Where the coils of a 200 V stator leave the slots, an inner and an outer layer of end turns cross each other. This part insulates one from the other, at each end of the stack. Datum: the stack's end face and the shaft's axis. Between the layers there is a gap from radius 62.2 to 63.2 mm; tape on every third coil narrows it to 62.4 to 63.0 mm where two such coils cross. The layers part from the stack outward and join in noses that begin 19 mm out. There are 36 slots at 10°. In each, a film strip 5.5 mm wide already parts the layers; its inner face is at radius 62.75 mm and it stands 3 mm out of the stack. The wires under it reach out to radius 62.4 mm. The noses lie in line with the slots, and thin sleeved links cross over midway between them, about 27 mm out. Lacing is stitched round the end turns over each tooth, and lies 3 to 3.5 mm from the stack there. The winding runs at about 130 °C and is varnished. 4,000 a year.

The weak point is the passage from slot to end turn, where two insulations meet. So the paper is a comb: a continuous band with 36 tongues, each 5 mm wide. A tongue reaches 2.3 mm into its slot and lies against the strip there, lapping it by 5.3 mm, so no bare joint faces the wires.

The band starts 3.7 mm from the stack, clear of the strips' ends and the lacing, and runs out to 19 mm, where the layers join and need no parting. Its outer edge has 36 notches, 3 mm wide and 1 mm deep, midway between the slots, in line with the links. These pass 7 mm beyond the edge, so the notches only give room should one sink between the noses.

The 0.25 mm PET film, faced with aramid paper, leaves play in the 1 mm gap, in the 0.6 mm between taped coils, and 0.1 mm under the strips. It is cut flat on a steel-rule die and rolled warm into a ring with a lapped seam; lacing and varnish hold it.

The seam laps by 5 mm, so the flat blank is 398.5 mm long: at 393.5 mm, the bare circumference, its ends would only butt and leave a bare joint between the layers. The lap lies in the 5.9 mm between two tongues, as a doubled tongue, 0.5 mm thick, doesn't fit the 0.35 mm under a strip. One end lies outside the other there, out to radius 63 mm, which leaves 0.1 mm of play between taped coils. The seam stays open until the band lies between the layers, as every coil passes round it.

CAD program (FreeCAD, mm):

```python
"""Phase paper. A band between the two layers of the end turns, with a tongue into each slot; z = 0 is the stack's face."""

import math

import FreeCAD as App
import Part
from FreeCAD import Vector

STATOR_SLOTS = 36
SLOT_ANGLE = 360 / STATOR_SLOTS
FILM_T = 0.25
LAYER_R, LAYER_GAP = 62.7, 0.6  # a separator parts each slot into two equal layers, which 30 wires fill to 73%
END_TURN = ((0.15, 7.5), (0.5, 11.5), (0.85, 15.5), (1, 19))  # share of the way to the nose, and distance from the stack
PAPER_START, TONGUE_W, TONGUE_L = 3.7, 5, 6  # the phase paper lies between the layers; a tongue laps each separator
PAPER_NOTCH_W, PAPER_NOTCH_H = 3, 1  # between the coils' noses, where the links cross over
LAP_L, LAP_STEP, LAP_SLIT = 5, 0.2, 0.02  # one end of the band laps the other on the outside, between two tongues; step and slit keep the drawn ends apart

SEPARATOR_R = LAYER_R + LAYER_GAP / 2 - FILM_T


def lap_section(z):
    """The open band with its lap, as a face at height z; the seam's middle lies on +X."""
    lap_end = LAP_L / 2
    inner, outer = SEPARATOR_R - FILM_T, SEPARATOR_R + FILM_T
    slit_inner, slit_outer = SEPARATOR_R - LAP_SLIT / 2, SEPARATOR_R + LAP_SLIT / 2
    # radius, start, end, and the side of the arc's middle: -1 goes round the ring, 1 stays at the seam
    arcs = [
        (inner, -lap_end, -lap_end - LAP_STEP, -1),
        (slit_outer, -lap_end - LAP_STEP, lap_end, 1),
        (outer, lap_end, -lap_end - 2 * LAP_STEP, 1),
        (SEPARATOR_R, -lap_end - 2 * LAP_STEP, lap_end + LAP_STEP, -1),
        (slit_inner, lap_end + LAP_STEP, -lap_end, 1),
    ]

    def point(r, y):
        return Vector(math.sqrt(r**2 - y**2), y, z)

    edges = []
    for i, (r, start, end, side) in enumerate(arcs):
        next_r, next_start = arcs[(i + 1) % len(arcs)][:2]
        edges.append(Part.Arc(point(r, start), Vector(side * r, 0, z), point(r, end)).toShape())
        edges.append(Part.LineSegment(point(r, end), point(next_r, next_start)).toShape())
    return Part.Face(Part.Wire(edges))


def blocks(width, height, z, start_angle=0):
    """A square block on the band for each slot, from z upwards."""
    block = Part.makeBox(width, width, height, Vector(SEPARATOR_R - width / 2, -width / 2, z))
    return [block.rotated(Vector(0, 0, 0), Vector(0, 0, 1), start_angle + i * SLOT_ANGLE)
            for i in range(STATOR_SLOTS)]


PAPER_END = END_TURN[-1][1]
TONGUE_END = PAPER_START - TONGUE_L

section = lap_section(TONGUE_END).rotated(Vector(0, 0, 0), Vector(0, 0, 1), SLOT_ANGLE / 2)
paper = section.extrude(Vector(0, 0, PAPER_END - TONGUE_END))

# below the band, only the tongues stay
gaps = Part.makeCylinder(SEPARATOR_R + 1, TONGUE_L, Vector(0, 0, TONGUE_END))
gaps = gaps.cut(blocks(TONGUE_W, TONGUE_L, TONGUE_END))
paper = paper.cut(gaps)

paper = paper.cut(blocks(PAPER_NOTCH_W, PAPER_NOTCH_H, PAPER_END - PAPER_NOTCH_H, SLOT_ANGLE / 2))

result = paper
Part.show(result)
```
